A belt pulley on a servo motor needs a side guide at each end, 4,000 a year in all. The belt is 38 mm wide, has pitch L, and its back stands about 1.7 mm above the pulley's teeth. It wanders to either side as the motor reverses, and must run back without catching an edge.

The toothed part is 41.7 mm in diameter and 41.5 mm wide. At each end it steps down to a knurled seat of 35.04 mm, at least 3 mm long, against whose shoulder the guide rests. Nothing surrounds the guide within 50 mm of the axis. The guide must stay put at 4,000 rpm and in coolant mist, and has to go on after the teeth are cut.

Fitted after hobbing, the guide can be a plain ring, which leaves the hob a clear run through the teeth. I turn it from free-cutting steel tube and zinc plate it against the mist.

The bore is 35 mm, a press of 0.04 mm on the knurl, with a small chamfer to start it. At 1.5 mm thick it takes half of the 3 mm seat.

The outside is 44.5 mm, so the ring stands 1.4 mm above the teeth and covers most of the belt's edge. Over that height its inner face leans away by 0.5 mm. A belt that climbs against it meets a slope and slides back. The slope starts exactly at the 41.7 mm tooth diameter, so there is no step at the corner.

The model, in build123d:

```python
"""Pulley rim."""

from build123d import *

PULLEY_D = 41.7
RIM_SEAT = 35
RIM_D = 44.5
RIM_T = 1.5
RIM_FLARE = 0.5


def outline(points, plane=Plane.XY):
    """A closed outline; a third number rounds that corner."""
    with BuildSketch(plane) as sketch:
        with BuildLine():
            Polyline(*[p[:2] for p in points], close=True)
        make_face()
        for x, y, radius in (p for p in points if len(p) == 3):
            fillet(sketch.vertices().sort_by_distance((x, y, 0))[0], radius)
    return sketch.sketch


def section(points):
    """Half the section of a round feature, as (radius, z)."""
    return outline(points, Plane.XZ)


def turned_ring(outside, inside):
    with BuildPart() as ring:
        revolve(section(outside + inside[::-1]), Axis.Z)
    return ring.part


RIM = ([(RIM_D / 2, RIM_T), (RIM_D / 2, RIM_FLARE), (PULLEY_D / 2, 0)], [(RIM_SEAT / 2, RIM_T), (RIM_SEAT / 2, 0.3), (RIM_SEAT / 2 + 0.3, 0)])

result = turned_ring(*RIM)
```
